A delivery robot finds its way with a laser scanner that looks out through a slot above the equipment deck. This part lifts the scanner to the slot. Datum: deck top at the robot's middle; y is negative to the front, mm.

- Scanner: 190 g, underside at height 132.5, axis at y −184. Three M3 threads on a 26 radius, one straight behind the axis; a 12 × 9 socket under its middle.
- Two guard posts with M3 threads stand level with it at (±19, −220).
- Deck: M4 threads at (±35, −116). A motor driver begins at y −97.
- A sheet cover lies against the mount at y −133.5, with M3 screws at x ±30, height 114.5.
- The shell's inside is 238 from the middle.
- The beam may shift by no more than 20 mm at 25 m under the scanner's weight.
- 1,000 a year.

The deck's threads lie behind the scanner and the cover wants an upright face between them, so the natural shape is a Z: foot to the rear, web, and shelf to the front. I make it from 3 mm mild steel, cut by laser, bent twice and powder coated.

Tilt decides the section. At 96 mm wide, I = 96 × 3³ / 12 = 216 mm⁴. The scanner's 1.9 N acts 49 mm ahead of a web about 130 mm high. Web and shelf together tilt by 0.0003 rad, which moves the beam about 8 mm at 25 m.

The shelf ends at y −230, and its front corners are rounded to 25 mm, which leaves them about 7 mm to the curved shell instead of 3. A 22 mm hole passes the scanner's socket. The scanner and the guard posts are screwed from below through 3.4 mm holes. The cover's two M3 holes are tapped in the web itself.

The model, in build123d:

```python
"""Scanner mount. A Z of sheet that lifts the scanner from the deck into the slot."""

import math
from build123d import *

PAN = 3.5  # wall of the skirt
SKIRT_Z = 33
SCANNER_Y, NOTCH_R = -184, 46
GUARD_X = 19
GUARD_Y = -220
PLATE_T = 6
DECK_T = 4
SHEET = 3
POST_L = 120
PLATE_Z = SKIRT_Z + PAN
PLATE_TOP = PLATE_Z + PLATE_T
DECK_Z = PLATE_TOP + POST_L
DECK_TOP = DECK_Z + DECK_T
SCANNER_Z, SCANNER_HOLE_R, MOUNT_WEB_Y, MOUNT_SCREWS = 299, 26, -135, (70, -116)
SLOT_COVER_SCREWS = (60, 281)
CLEAR = {3: 3.4, 4: 4.5, 5: 5.5, 6: 6.6, 10: 10.5}  # clearance holes for metric screws


def polar(r, degrees):
    return r * math.cos(math.radians(degrees)), r * math.sin(math.radians(degrees))


def facing(y, z=0, x=0):
    """An upright sketch plane at y, whose normal points to the front."""
    return Plane((x, y, z), (1, 0, 0), (0, -1, 0))


def both(x, y):
    return [(-x, y), (x, y)]


def holes(*patterns):
    """The holes of a plate: pairs of a diameter and its places."""
    with BuildSketch() as pattern:
        for d, places in patterns:
            with Locations(*places):
                Circle(d / 2)
    return pattern.sketch


def folded(points, t, r):
    """The section of a strip t thick, bent with the inner radius r; the points lie on its middle."""
    with BuildSketch() as section:
        with BuildLine():
            FilletPolyline(*points, radius=r + t / 2)
        trace(line_width=t)
    return section.sketch


MOUNT_FEET = both(MOUNT_SCREWS[0] / 2, MOUNT_SCREWS[1])
SCANNER_FEET = [(x, SCANNER_Y + y) for x, y in (polar(SCANNER_HOLE_R, 90 + 120 * k) for k in range(3))]
GUARDS = both(GUARD_X, GUARD_Y)
COVER_FEET = both(SLOT_COVER_SCREWS[0] / 2, SLOT_COVER_SCREWS[1])

top = SCANNER_Z - DECK_TOP - SHEET / 2
with BuildPart() as mount:
    with BuildSketch(Plane.YZ):
        add(folded([(MOUNT_SCREWS[1] + 9, SHEET / 2), (MOUNT_WEB_Y, SHEET / 2), (MOUNT_WEB_Y, top), (SCANNER_Y - NOTCH_R, top)], SHEET, SHEET))
    extrude(amount=NOTCH_R + 2, both=True)
    fillet(mount.edges().filter_by(Axis.Z).group_by(Axis.Y)[0], 25)
    with BuildSketch():
        add(holes((CLEAR[3], SCANNER_FEET + GUARDS), (CLEAR[4], MOUNT_FEET), (22, [(0, SCANNER_Y)])))
    extrude(amount=top + SHEET, mode=Mode.SUBTRACT)
    with BuildSketch(facing(MOUNT_WEB_Y, -DECK_TOP)):
        add(holes((3, COVER_FEET)))
    extrude(amount=SHEET, both=True, mode=Mode.SUBTRACT)

result = mount.part
```
